Stepper motors turn the vacuum capacitors of an RF matching box, but a capacitor's shaft can be live at 3.2 kV peak, 13.56 MHz. A three-piece sliding coupling joins the shafts and insulates them. Design the piece on the capacitor's side. Distances are from the tip of its shaft, positive towards the motor.
- Shaft: 6 mm in diameter, with a flat 0.5 mm deep over its last 9 mm.
- The capacitor's mounting plate ends at -8 mm.
- Middle piece: a 20 mm disc whose near face is at 4 mm. A tongue on it, 7.9 mm wide and as long as the disc's diameter, reaches back to 1 mm. It must slide sideways, as the shafts may be 1 mm out of line.
- The motor's shaft begins at 12 mm; no metal may shorten that gap.
- Torque: up to 0.4 N m, when the motor meets the capacitor's stops.
- Air up to 60 °C; 800 needed a year, two in each box.

PEEK insulates, holds a thread and stays strong at 60 °C, so one material serves as both insulator and drive. The hub is turned and reamed, then its slot is milled. At 800 a year that is simpler than a mould.

It is 20 mm in diameter to match the middle piece and 10.5 mm long, which leaves 1 mm to the mounting plate and 0.5 mm to the disc. The slot is 8 mm wide for the 7.9 mm tongue and open at both ends, so the tongue can slide. It is 3 mm deep, with 2.5 mm of the tongue engaged. At 0.4 N m the peak pressure on its walls is about 400/(2 × 2.5 × 9.2²/3) = 3 MPa.

The shaft's tip stays 0.5 mm below the slot's floor, clear of the sliding tongue. An M3 set screw bears on the flat, so the capacitor cannot slip against its recorded position. The 7 mm wall gives that screw a long thread.

The part in CadQuery (millimetres):

```python
"""Capacitor hub.

Z = 0 is the end towards the mounting plate, 7 mm behind the tip of the capacitor's shaft; +Z points to the motor.
"""

import cadquery as cq

CAP_SHAFT = 6
COUPLING_D = 20
COUPLING_BORE = 7.5
SLOT, SLOT_DEEP = 8, 3
HUB_LONG = COUPLING_BORE + SLOT_DEEP

bore = CAP_SHAFT

hub_screw = (
    cq.Workplane("YZ", origin=(0, 0, COUPLING_BORE / 2))
    .circle(3 / 2)
    .extrude(COUPLING_D / 2)
)

hub = (
    cq.Workplane("XY")
    .circle(COUPLING_D / 2)
    .extrude(HUB_LONG)
    .faces(">Z")
    .workplane()
    .rect(SLOT, COUPLING_D)
    .cutBlind(-SLOT_DEEP)
    .faces("<Z")
    .workplane()
    .hole(bore)
    .cut(hub_screw)
)

result = hub
```
